A large drone lands on two tubular skids. Their ends touch first and need a soft cover that spares the tube and grips the ground.

What the cover must suit, measured along the skid from its middle:
- Skid: carbon tube, 30 mm diameter, ending at 606 mm, with a 30 mm plug head up to 610 mm.
- The nearest leg fitting ends at 99 mm.
- Load: 383 N on each cover in a level landing.
- It must stay on without glue, so that a worn one can be changed in the field.
- Wet grass, gravel, −20 to 50 °C.
- 600 a year, no tooling.

Foam tube is sold by the length, so each cover is simply sawn off: no mould, and spares cost little.

The bore is 27 mm and the skid 30 mm. Stretching the foam by a ninth makes it grip the tube without glue, and it can still be worked off over the plug, which is no thicker than the skid. With an outside diameter of 50 mm, roughly 10 mm of foam lies between tube and ground.

A length of 290 mm covers the outer part of the skid, from 320 mm to the end of the plug, where a tilted landing touches first. It stays well clear of the leg fitting. Spread over the tube's width, the landing load is 383 / (290 × 30) = 0.04 MPa. That would flatten a soft open-cell foam, which also soaks up water from wet grass. The tube must therefore be ordered in closed-cell foam that takes at least 0.05 MPa to squeeze it by a quarter; being round, it then gives up some 4 mm of its 10 along the middle, where it bears on a strip 2 × √(25² − 21²) = 27 mm wide that is squeezed by a quarter on average: 0.05 × 27 × 290 = 390 N. Wear on gravel remains to be tried.

The part in build123d (millimetres):

```python
"""Foam sleeve, along x from its inner end, which lies 320 mm from the skid's middle."""

from build123d import *

FOAM_D, FOAM_L = 50, 290
FOAM_BORE = 27  # before it is stretched over the skid
UP = (Align.CENTER, Align.CENTER, Align.MIN)


def hole(at, along, d, depth):
    """A flat-bottomed hole from a point."""
    with Locations(Plane(at, z_dir=along)):
        Cylinder(d / 2, depth, align=UP, mode=Mode.SUBTRACT)


def cross_hole(x, z, d, length=80):
    """A hole right through, along y."""
    hole((x, -length / 2, z), (0, 1, 0), d, length)


d = FOAM_D
wall = (FOAM_D - FOAM_BORE) / 2
length = FOAM_L
holes = ()

with BuildPart() as tube:
    with BuildSketch(Plane.YZ):
        Circle(d / 2)
        Circle(d / 2 - wall, mode=Mode.SUBTRACT)
    extrude(amount=length)
    for x, size in holes:
        cross_hole(x, 0, size)

result = tube.part
```
